Background: on a hydraulic puller, the operator lets the ram return by opening a small ball valve in the side of the body. We need the part that holds the ball shut and lets it go.

Distances run outward along the port from the body's axis.

- Ball: 4 mm, hardened; its outer side is at 15.2 mm when seated. It shuts a 3 mm passage at 825 bar.
- Ball guide: 5 mm bore, out to about 17 mm.
- Return hole: 5 mm, entering from the side at 22 mm; oil there has no pressure.
- Thread in the port: M10 x 1, from 21 to 35 mm.
- Plain bore: 12 mm, from 35 mm to the body's surface at 46 mm, with a 13.5 mm lead-in.
- Worked by bare, oily fingers; about one turn should open it.
- No oil may leak out along it.
- Quantity: 3,000 a year.

The ball pushes back with 7.07 mm² × 82.5 MPa = 583 N. On an M10 x 1 thread that takes roughly 0.6 Nm, or about 45 N at the rim of a 26 mm knob. Thumb and finger share that, but oily skin on smooth steel has a friction of only about 0.15, so each must press with 150 N, and a strong pinch gives about 100 N. A smooth rim would thus allow only about 0.4 Nm of the 0.6. So the rim has a straight knurl of 1 mm pitch, 0.4 mm deep, from 49 to 57 mm, which runs out in the chamfers. On its 45° flanks the same oily skin holds (1 + 0.15) / (1 - 0.15) = 1.35 times the force that presses it there. If only a tenth of the pinch lands on the flanks, the grip is 0.1 × 1.35 + 0.9 × 0.15 = 0.27, and 100 N from each side then gives 0.7 Nm. That tenth is an estimate; oily fingers on the knurl are still to be tested. One turn frees the ball by 1 mm.

Screw and knob are turned in one piece from C45 and blackened. Only the tip meets a hard ball, so only the tip is induction hardened, to 54 HRC.

The nose is 3.5 mm thick. In the 5 mm guide that leaves 10 mm² for the oil, more than the passage's 7. It stays slim out to 24 mm, which keeps most of the return hole open.

Outside the thread, an 11.9 mm stem carries a 1.5 mm O-ring in a groove of 9.6 mm, squeezed by a fifth in the 12 mm bore. The knob starts at 48 mm, 2 mm clear of the body when shut. Nothing retains the screw: after about five turns its seal leaves the bore.

The model, in CadQuery:

```python
"""Release screw."""

import math
import cadquery as cq

DRILL_SLOPE = math.tan(math.radians(59))  # 118 degree drill point
CORD_GROOVE = 2.2
CORD_DEPTH = 1.2
PORT_D = 12
PORT_THREAD = 10
BALL_D = 4
GUIDE_D = 5
GUIDE_END = 12.5
STEM_D = 3.5
STEM_PLAY = 0.1
RELEASE_SEAT = 3
KNOB_D, KNOB_FROM, KNOB_TO, DISH_D, DISH_H = 26, 48, 58, 20, 1
KNURL_PITCH, KNURL_DEPTH = 1, 0.4
SCREW_TIP = 25
SCREW_NECK = 35
SCREW_LAND = 37
SCREW_SEAL = 40
SCREW_NECK_D, SCREW_STEM_D = 8.4, PORT_D - STEM_PLAY


def seat(pocket_d, hole_d):
    """How far the edge of a hole lies down the drill's cone at the end of its pocket."""
    return (pocket_d - hole_d) / 2 / DRILL_SLOPE


def perch(ball_d, hole_d):
    """How far a ball's centre lies from the edge that it sits on."""
    return math.sqrt(ball_d**2 - hole_d**2) / 2


RELEASE_BALL_AT = GUIDE_END - seat(GUIDE_D, RELEASE_SEAT) + perch(BALL_D, RELEASE_SEAT)
RELEASE_TIP = RELEASE_BALL_AT + BALL_D / 2

# Half the section, revolved about z
screw = (
    cq.Workplane("XZ")
    .moveTo(0, RELEASE_TIP)
    .lineTo(STEM_D / 2 - 0.5, RELEASE_TIP)
    .lineTo(STEM_D / 2, RELEASE_TIP + 0.5)
    .lineTo(STEM_D / 2, SCREW_TIP - 1 - 0.5)
    .tangentArcPoint((0.5, 0.5))
    .lineTo(PORT_THREAD / 2 - 0.7, SCREW_TIP - 1)
    .lineTo(PORT_THREAD / 2, SCREW_TIP - 1 + 0.7)
    .lineTo(PORT_THREAD / 2, SCREW_NECK)
    .lineTo(SCREW_NECK_D / 2, SCREW_NECK)
    .lineTo(SCREW_NECK_D / 2, SCREW_LAND)
    .lineTo(SCREW_STEM_D / 2 - 0.4, SCREW_LAND)
    .lineTo(SCREW_STEM_D / 2, SCREW_LAND + 0.4)
    .lineTo(SCREW_STEM_D / 2, KNOB_FROM - 0.5)
    .tangentArcPoint((0.5, 0.5))
    .lineTo(KNOB_D / 2 - 1, KNOB_FROM)
    .lineTo(KNOB_D / 2, KNOB_FROM + 1)
    .lineTo(KNOB_D / 2, KNOB_TO - 1)
    .lineTo(KNOB_D / 2 - 1, KNOB_TO)
    .lineTo(0, KNOB_TO)
    .close()
    .revolve(360, (0, 0, 0), (0, 1, 0))
)

# Cord groove
groove = (
    cq.Workplane("XY", origin=(0, 0, SCREW_SEAL - CORD_GROOVE / 2))
    .circle(PORT_D / 2)
    .circle(PORT_D / 2 - CORD_DEPTH)
    .extrude(CORD_GROOVE)
)
screw = screw.cut(groove)

# Dish in the knob
screw = screw.faces(">Z").workplane(origin=(0, 0, KNOB_TO)).hole(DISH_D, DISH_H)

# Straight knurl on the knob's rim, for oily fingers; its 90 degree grooves run out in the chamfers
ridges = round(math.pi * KNOB_D / KNURL_PITCH)
root = KNOB_D / 2 - KNURL_DEPTH
radii = (root + KNURL_PITCH / 2, root)  # the flanks would meet just outside the rim, which leaves a narrow land
corners = [
    (radii[k % 2] * math.cos(k * math.pi / ridges), radii[k % 2] * math.sin(k * math.pi / ridges))
    for k in range(2 * ridges)
]
knurl = (
    cq.Workplane("XY", origin=(0, 0, KNOB_FROM))
    .circle(KNOB_D / 2 + 1)
    .polyline(corners)
    .close()
    .extrude(KNOB_TO - KNOB_FROM)
)
screw = screw.cut(knurl)

result = screw
```
